A warning flag flies from a glass fibre rod on the robot's roof. We need the foot that holds the rod.

All positions lie on the rod's axis, measured from where it crosses the roof's skin.
- The roof has a 14.3 mm hole there and must carry no load. It is ASA on an aluminium frame, and shrinks and grows about the robot's middle, 163 mm to the side of the hole, from -30 to 55 °C.
- A steel bracket lies 36 mm below, square to the axis. An M5 screw comes up through it and reaches 9 mm above its face.
- The rod is 6 mm thick and bonded in. Its lower end stands 50 mm above the roof.

A 20 m/s gust pulls sideways with about 6 N, 500 mm above the roof. Rain, salt and sun; the roof is white. One a robot, 1,000 a year.

The load has to pass the roof and reach the bracket, so the base is a long round post: 112 mm of 6061-T6 bar, turned and painted white. Its lower part is 12 mm across, which leaves 1.15 mm all round in the roof's hole, and its flat end stands on the bracket.

The roof needs that gap. From 20 down to -30 °C it shrinks about 0.00007 per degree more than the frame, or 163 x 50 x 0.00007 = 0.57 mm at the hole. With a 14 mm post the gap would be 0.15 mm, and the roof would overrun it by 0.4 mm and press on the post. With 12 mm, 0.58 mm is still free at -30 °C.

The end has an M5 thread 12 mm deep for the screw's 9 mm. At the top a 6.1 mm socket, 26 mm deep, takes the rod with room for adhesive and starts at the required 50 mm.

Above 38 mm the post tapers to 11 mm. At the socket's floor the gust gives 6 x 450 = 2.7 N m, or 23 MPa in the 11 mm tube. At the foot, 536 mm below the load, it gives 3.2 N m, or 20 MPa round the thread.

The part in CadQuery (millimetres):

```python
"""Flag base."""

import cadquery as cq

FLAG_ROD_D = 6
FLAG_BASE_H = 76
FLAG_SOCKET = 26
FLAG_SINK = 36

# The lower part stays clear of the roof, whose hole moves 0.57 mm in the cold
FLAG_BASE = [(0, -FLAG_SINK), (6, -FLAG_SINK), (6, 38), (5.5, 44), (5.5, FLAG_BASE_H - 1), (4.5, FLAG_BASE_H), (0, FLAG_BASE_H)]


def make_flag_base():
    return (
        cq.Workplane("XZ")
        .polyline(FLAG_BASE)
        .close()
        .revolve(360, (0, 0), (0, 1))
        .faces(">Z")
        .workplane()
        .hole(FLAG_ROD_D + 0.1, FLAG_SOCKET)
        .faces("<Z")
        .workplane()
        .cboreHole(4.2, 5, 12, 16)
    )


result = make_flag_base()
```
